Two of these levers turn a grapple's left shell. Datum is the shell's pivot, x outward, y up, in mm.

- Pivot: hub, spigot 84, welded in.
- Shell: tube of 114.3 diameter at (118, 8); curved skin, outer radius 230 about (165, −175). The lever is welded onto both from above.
- Under the tube, at x = 118, a 12 mm rib ends in a half collar of 68 radius. The lever must meet it there.
- Cylinder pin, 50 diameter, at (−35, 175); link pin, 50, at (−19, 77).
- Each pin has a locking screw M12, 55 from its centre: at −55° for the cylinder pin, 128° for the link pin.

At most 96 kN act at the cylinder pin and 225 kN at the link pin, roughly along x. The frame's top plate is 227 above the pivot. Outdoor use in rubble. 300 a year.

All interfaces lie in one plane, so a single 20 mm plate does the job. It is laser-cut from wear steel 450 HB; the pin holes are reamed after welding, in line with the other levers.

The link pin bears 225,000 / (50 × 20) = 225 MPa. The neck between the pins is about 118 mm wide at a height of 130; there the cylinder's 96 kN on a 45 mm arm give 93 MPa, before the screw holes are allowed for.

The top is rounded at 40 mm, which leaves 15 mm round the pin and stays under the top plate at every angle. A hollow of 235 mm radius leads from there down to 5 mm above the skin at x = 191, and as far as that the stiffness fades out gradually. Beyond it the plate grows again, to a toe about 10 mm high at x = 228, and ends there in a step. That is needlessly hard on the end of the weld, so the toe's corner must come down from y = 56 to 51: the plate then stays about 4 to 5 mm high from x = 191 on, and the step is halved.

Below, the plate follows the tube and ends square at x = 118 with the collar's 68 mm radius. Butt-welded to the rib, it closes a ring round the tube. The hub's hole of 84.4 keeps 10.8 mm of plate outside it.

CAD program (FreeCAD, mm):

```python
"""Left lever."""

import FreeCAD as App
import Part
from FreeCAD import Vector
from math import asin, atan2, cos, degrees, dist, radians, sin

BACK_CENTRE = (165, -175)
NOSE_CENTRE = (118, 8)
SKIN_R = 230
TUBE_D = 114.3
COLLAR_R = 68  # each lever and its rib meet under the tube in a butt weld, and close a collar round it
LEVER_T = 20
LEVER_TOP_R, LEVER_WAIST_R, LEVER_HUB_R = 40, 46, 53
LEVER_SWEEP = (218, 292, 235)
LEVER_TOE = (228, 56)
ROD_PIN = (-35, 175)  # on the left shell
BARREL_PIN = (-10, 107)  # on the right shell; this lever has no hole for it
LINK_HIGH = (-19, 77)  # on the left shell
LINK_LOW = (-20, -78)  # on the right shell
PIN_D = 50
HUB_SPIGOT = 84
FLAG_REACH = 55
FLAG_TURNS = {ROD_PIN: -55, BARREL_PIN: 140, LINK_HIGH: 128, LINK_LOW: 0}  # each locking screw swings clear of the frame


def polar(r, angle, centre=(0, 0)):
    return Vector(centre[0] + r * cos(radians(angle)), centre[1] + r * sin(radians(angle)), 0)


def belt(*circles):
    """The outline that runs anticlockwise round circles (x, y, r), tangent to each: r < 0 is a hollow, r = 0 a corner."""
    ways = [degrees(atan2(b[1] - a[1], b[0] - a[0]) - asin((b[2] - a[2]) / dist(a[:2], b[:2]))) for a, b in zip(circles, circles[1:] + circles[:1])]
    edges = []
    for k, (x, y, r) in enumerate(circles):
        come, go, ahead = ways[k - 1], ways[k], circles[(k + 1) % len(circles)]
        if r:
            sweep = (go - come) % 360 if r > 0 else -((come - go) % 360)
            edges.append(Part.Arc(*(polar(r, come - 90 + sweep * f, (x, y)) for f in (0, 0.5, 1))).toShape())
        edges.append(Part.LineSegment(polar(r, go - 90, (x, y)), polar(ahead[2], go - 90, ahead)).toShape())
    return Part.Face(Part.Wire(edges))


def flag_screw_at(pin):
    return polar(FLAG_REACH, FLAG_TURNS[pin], pin)


pins = [ROD_PIN, LINK_HIGH]

plate = belt((LEVER_TOE[0], 0, 0), (*LEVER_TOE, 0), (*LEVER_SWEEP[:2], -LEVER_SWEEP[2]), (*ROD_PIN, LEVER_TOP_R), (*LINK_HIGH, LEVER_WAIST_R),
             (0, 0, LEVER_HUB_R), (*NOSE_CENTRE, COLLAR_R)).extrude(Vector(0, 0, LEVER_T))

# the saddle on skin and tube
skin = Part.makeCylinder(SKIN_R, LEVER_T, Vector(*BACK_CENTRE, 0))
skin = skin.common(Part.makeBox(SKIN_R, SKIN_R, LEVER_T, Vector(NOSE_CENTRE[0], -SKIN_R / 2, 0)))
tube = Part.makeCylinder(TUBE_D / 2, LEVER_T, Vector(*NOSE_CENTRE, 0))
plate = plate.cut(skin.fuse(tube))

holes = [Part.makeCylinder(HUB_SPIGOT / 2 + 0.2, LEVER_T)]
holes += [Part.makeCylinder(PIN_D / 2, LEVER_T, Vector(*pin, 0)) for pin in pins]
holes += [Part.makeCylinder(12 / 2, LEVER_T, flag_screw_at(pin)) for pin in pins]  # M12
for hole in holes:
    plate = plate.cut(hole)

result = plate.removeSplitter()
Part.show(result)
```
